- Left half of a toy worm's head, which also walks on the floor.
- Datum: the neck's pin, x toward the nose, y up; depths from the middle plane, in mm.
- Neck: flank 4.85 out, with a 2 mm pin to 6.3. It turns 15 degrees against the head.
- Strut: flank 3.5 out, with a 2 mm pin to 5.8 at (0.2, -9.2). It turns 19 degrees.
- Right half: two pegs, 1.8 across and 2.5 long, at (8, 1.5) and (15, 1.5).
- Spikes: 3.3 D pegs, 3 long. A short one seats at (2.6, -4.3), 9.6 out; a long one at (11, -3.2), 9.0 out. Each peg has a flat 0.35 deep, opposite the way its spike curves. Their tips droop 3.6 and 4, the short one's 35 degrees back from -y and the long one's 15 degrees forward, and must stay off the floor.
- In use the nose points 19 to 22 degrees down.
- A thumb may press the nose with 6 N.
- 30,000 a year.

Neck and strut both end in pins that point sideways, so the head closes round them like a clam. This half has blind bearings, 2.2 mm across, for both pins, and sockets with crush ribs for the other half's pegs. The back is cut open so that the two bars can turn.

It is a hollow ABS moulding, 1.2 mm in the wall, drawn across the body. The strut's pin lies low, so its bearing sits in a round ear on the lower edge.

With the nose down, the long spike's tip would touch the floor first and drag. A round heel of 2.5 mm radius at (11.5, -6.4) reaches about 1 mm lower and gives a smooth sliding contact at every tilt. It is hollowed out as well, to keep its wall even.

Each spike socket has a flat that sets which way the spike curves. The hood, side wings and fins shape the face.

The part in FreeCAD (millimetres):

```python
"""Left head shell."""

import math
import FreeCAD as App
import Part
from FreeCAD import Vector

WALL = 1.2
DRAFT = 1
CORE_DRAFT = 0.6  # on journals and in bores
PLAY = 0.2  # on the diameter of a running pin
GRIP, RIB_RELIEF = 0.2, 0.06  # across a press fit, its crush ribs are this much tight and the rest this much free
RIB_ANGLE, RIB_FLANK = 60, 0.4
END_PLAY = 0.15
LEAD_IN = 0.3
PEG_D, PEG_LENGTH, PEG_BOSS_D = 1.8, 2.5, 3.8
NECK_HALF = 4.85
STRUT_HALF = 3.5
POD_PIN_D, NECK_PIN_OUT, STRUT_PIN_OUT, POD_BOSS_D = 2, 6.3, 5.8, 4.2
POD_HALF, CHEEK = 6.8, 8
HEAD_SIDE = [(-2.6, 4.8), (18.2, 5.7), (19.3, 4.4), (19.2, -0.8), (16.8, -2.2), (12.5, -6.9), (4, -8.8), (2.4, -9.8), (-0.7, -9.6), (-4.5, -4.6), (-2.6, -3)]
HEAD_MOUTH = [(-8, -12), (3.4, -12), (3.4, -3), (0, 3.55), (-8, 3.55)]
HEAD_CHEEK = [(-4.1, -4.6), (-0.5, -9.3), (2.3, -9.5), (3.9, -8.5), (12.3, -6.6), (15.5, -3), (2, -1.2)]
HEAD_WING, HEAD_WING_OUT, HEAD_FACET = [(-1.6, 2.6), (18.9, 2.9), (18.9, 4.4), (17.9, 5.5), (-1.6, 4.6)], 9, 5.2
HEAD_HOOD, HEAD_HOOD_HALF = [(-2.4, 4.2), (-2.4, 5.2), (18, 6.1), (19.1, 5.6), (19.6, 4.5), (19.6, -0.4), (18.6, -0.8), (17.6, 4.2)], 4.9
HEAD_FINS = [(1.6, 8.2, 18.9), (-0.1, 7.5, 18.6)]  # height, half width and reach of each fin
HEAD_FIN_START = 3
HEAD_STRUT_PIN = (0.2, -9.2)
HEAD_PEGS = [(8, 1.5), (15, 1.5)]
HEEL, HEEL_D, HEEL_HALF = (11.5, -6.4), 5, 4.4
SPIKE_PEG_D = 3.3
SPIKE_PEG_FLAT = 0.35
SPIKE_SOCKET = 3.2
SEAT_D = 5.4
HEAD_SPIKES = [((2.6, -4.3), 9.6, -35), ((11, -3.2), 9, 15)]


def polar(centre, radius, angle):
    return centre[0] + radius * math.cos(math.radians(angle)), centre[1] + radius * math.sin(math.radians(angle))


def stud(places, d, start, end, taper=CORE_DRAFT, seam=0):
    """Round bosses or holes, d across at the height start and narrowing toward the height end."""
    height = abs(end - start)
    turn = App.Rotation(Vector(0, 0, 1), seam) * App.Rotation(Vector(1, 0, 0), 0 if end > start else 180)
    solids = []
    for at in places:
        if taper:
            solid = Part.makeCone(d / 2, d / 2 - height * math.tan(math.radians(taper)), height)
        else:
            solid = Part.makeCylinder(d / 2, height)
        solid.Placement = App.Placement(Vector(*at, start), turn)
        solids.append(solid)
    return solids


def rib(edge, heading):
    """The section of a narrow crush rib: it yields at about 10 N a millimetre, long before the hub round it would crack."""
    return [edge, *(polar(edge, RIB_FLANK, heading + 180 + side * RIB_ANGLE / 2) for side in (-1, 1))]


def socket(places, d, start, end):
    """Straight holes with a lead-in at their mouths."""
    return stud(places, d, start, end, 0) + stud(places, d + LEAD_IN, start, start + math.copysign(LEAD_IN + 0.1, end - start), 27)


def ribbed_socket(places, d, start, end, heading=0, flat=0):
    """Twelve-sided holes for pins d across, which bear on three crush ribs. With a flat toward heading, a pin goes in one way round only."""
    depth = abs(end - start)
    mouth = d + RIB_RELIEF
    core = slab([polar((0, 0), mouth / 2 / math.cos(math.radians(15)), angle) for angle in range(15, 360, 30)], 0, depth, 0)
    keys = []
    if flat:
        keys.append(Part.makeBox(d, d, depth, Vector(mouth / 2 - flat, -d / 2, 0)))
    for angle, back in ((0, flat), (120, 0), (240, 0)):
        keys.append(slab(rib(polar((0, 0), (d - GRIP) / 2 - back, angle), angle + 180), 0, depth, 0))
    core = core.cut(keys).fuse(stud([(0, 0)], mouth + LEAD_IN, 0, LEAD_IN + 0.1 + flat, 45)).removeSplitter()
    turn = App.Rotation(Vector(0, 0, 1), heading) * App.Rotation(Vector(1, 0, 0), 0 if end > start else 180)
    return [core.transformed(App.Placement(Vector(*at, start), turn).toMatrix()) for at in places]


def peg_sockets(places, start, cored_to):
    """Sockets for the pegs that join two halves, cored on past their seats."""
    return ribbed_socket(places, PEG_D, start, start + PEG_LENGTH) + stud(places, PEG_D - 2 * GRIP, start + PEG_LENGTH, cored_to)


def outline(points, z=0, inset=0):
    """The corners of a polygon at the height z, anticlockwise, with its sides moved in by inset."""
    area = sum(a[0] * b[1] - a[1] * b[0] for a, b in zip(points, points[1:] + points[:1]))
    if area < 0:
        points = points[::-1]
    corners = [Vector(x, y, z) for x, y in points]
    moved = []
    for a, b, c in zip(corners[-1:] + corners[:-1], corners, corners[1:] + corners[:1]):
        before, after = (b - a).normalize(), (c - b).normalize()
        moved.append(b + Vector(0, 0, 1).cross(before + after) * (inset / (1 + before.dot(after))))
    return moved


def slab(points, start, end, taper=DRAFT, inset=0):
    """A polygon drawn up from the height start to the height end, with drafted sides."""
    low = outline(points, start, inset)
    high = outline(points, end, inset + (end - start) * math.tan(math.radians(taper)))
    loops = [low[::-1], high]
    for i in range(len(low)):
        loops.append([low[i - 1], low[i], high[i], high[i - 1]])
    faces = [Part.Face(Part.makePolygon(loop + loop[:1])) for loop in loops]
    return Part.makeSolid(Part.makeShell(faces))


def pod_inside(part, side, mouth, strut_pin, pegs, spikes):
    """Hollows the head's half, opens it at the back, and adds its bosses and sockets."""
    inner = POD_HALF - WALL
    part = part.cut([slab(side, 0, inner, inset=WALL), slab(mouth, 0, inner)])
    bosses = stud([(0, 0)], POD_BOSS_D, inner + 0.1, NECK_HALF + END_PLAY)
    # The strut's pin lies low, in an ear of the side wall, so the head pitches as it falls and sweeps its heel backward
    for face in (STRUT_HALF + END_PLAY, CHEEK - 0.3):
        bosses += stud([strut_pin], POD_BOSS_D, inner, face)
    bosses += stud(pegs, PEG_BOSS_D, inner + 0.1, 0)
    holes = []
    # A blind socket in each seat, in a boss that goes on inward
    for at, height, roll in spikes:
        floor = height - SPIKE_SOCKET
        bosses += stud([at], SEAT_D, inner, floor - WALL, seam=-45)  # the seam lies in the side wall
        holes += ribbed_socket([at], SPIKE_PEG_D, height, floor, roll + 90, SPIKE_PEG_FLAT)
    holes += socket([(0, 0)], POD_PIN_D + PLAY, NECK_HALF + END_PLAY, NECK_PIN_OUT + END_PLAY)
    holes += socket([strut_pin], POD_PIN_D + PLAY, STRUT_HALF + END_PLAY, STRUT_PIN_OUT + END_PLAY)
    return part.fuse(bosses).removeSplitter().cut(holes)


def pod_cheek(cheek, spikes):
    """The raised plate with the seats of the half's two spikes."""
    solids = [slab(cheek, POD_HALF - 0.1, CHEEK - 0.3, 10)]
    for at, height, _ in spikes:
        solids += stud([at], SEAT_D, POD_HALF - WALL, height)
    return solids


def fin(start, height, out, reach):
    return slab([(start, height - 0.6), (reach - 0.6, height - 0.6), (reach, height + 0.3), (reach - 1, height + 0.6), (start, height + 0.6)], POD_HALF - 0.1, out, 4)


def head_half():
    (back, brow), (nose, crown) = HEAD_SIDE[:2]
    ridge = Vector(nose - back, crown - brow, 0)
    part = slab(HEAD_SIDE, 0, POD_HALF)
    # The hood falls in a facet to a wing on each side, with two fins under it
    part = part.fuse(slab(HEAD_WING, POD_HALF - 1, HEAD_WING_OUT, 3))
    facet = Vector(0, -1.25, HEAD_WING_OUT - HEAD_FACET).cross(ridge)
    above = Part.makeBox(60, 60, 60, Vector(-30, -30, 0))
    above.Placement = App.Placement(Vector(back, brow - 0.1, HEAD_FACET), App.Rotation(Vector(0, 0, 1), facet))
    part = part.cut(above).removeSplitter()
    # A raised band runs along the hood and down the nose
    part = part.fuse(slab(HEAD_HOOD, 0, HEAD_HOOD_HALF, 2))
    part = part.fuse([fin(HEAD_FIN_START, *row) for row in HEAD_FINS])
    part = part.fuse(stud([(0, 0)], POD_BOSS_D, POD_HALF - 0.1, CHEEK - 0.3, 15))
    part = part.fuse(pod_cheek(HEAD_CHEEK, HEAD_SPIKES)).removeSplitter()
    # The head walks on a round heel, which keeps its spikes off the floor
    heel = stud([HEEL], HEEL_D, 0, HEEL_HALF, seam=90)[0]
    heel = heel.makeFillet(0.6, [e for e in heel.Edges if abs(e.CenterOfMass.z - HEEL_HALF) < 1e-6])
    part = part.fuse(heel).removeSplitter()
    part = pod_inside(part, HEAD_SIDE, HEAD_MOUTH, HEAD_STRUT_PIN, HEAD_PEGS, HEAD_SPIKES)
    # The heel's hollow runs into the head's
    x, y = HEEL
    radius, depth = HEEL_D / 2 - WALL, HEEL_HALF - WALL
    tip = radius - depth * math.tan(math.radians(DRAFT))
    section = [Vector(x - radius, y, 0), Vector(x + radius, y, 0), Vector(x + tip, y, depth), Vector(x - tip, y, depth)]
    slot = Part.Face(Part.makePolygon(section + section[:1])).extrude(Vector(0, 2 * WALL, 0))
    slot = slot.fuse(stud([HEEL], 2 * radius, 0, depth, DRAFT)).removeSplitter()
    return part.cut(slot)


piece = head_half().cut(peg_sockets(HEAD_PEGS, 0, PEG_LENGTH + 1.3)).removeSplitter()

result = piece.mirror(Vector(0, 0, 0), Vector(0, 0, 1))
Part.show(result)
```
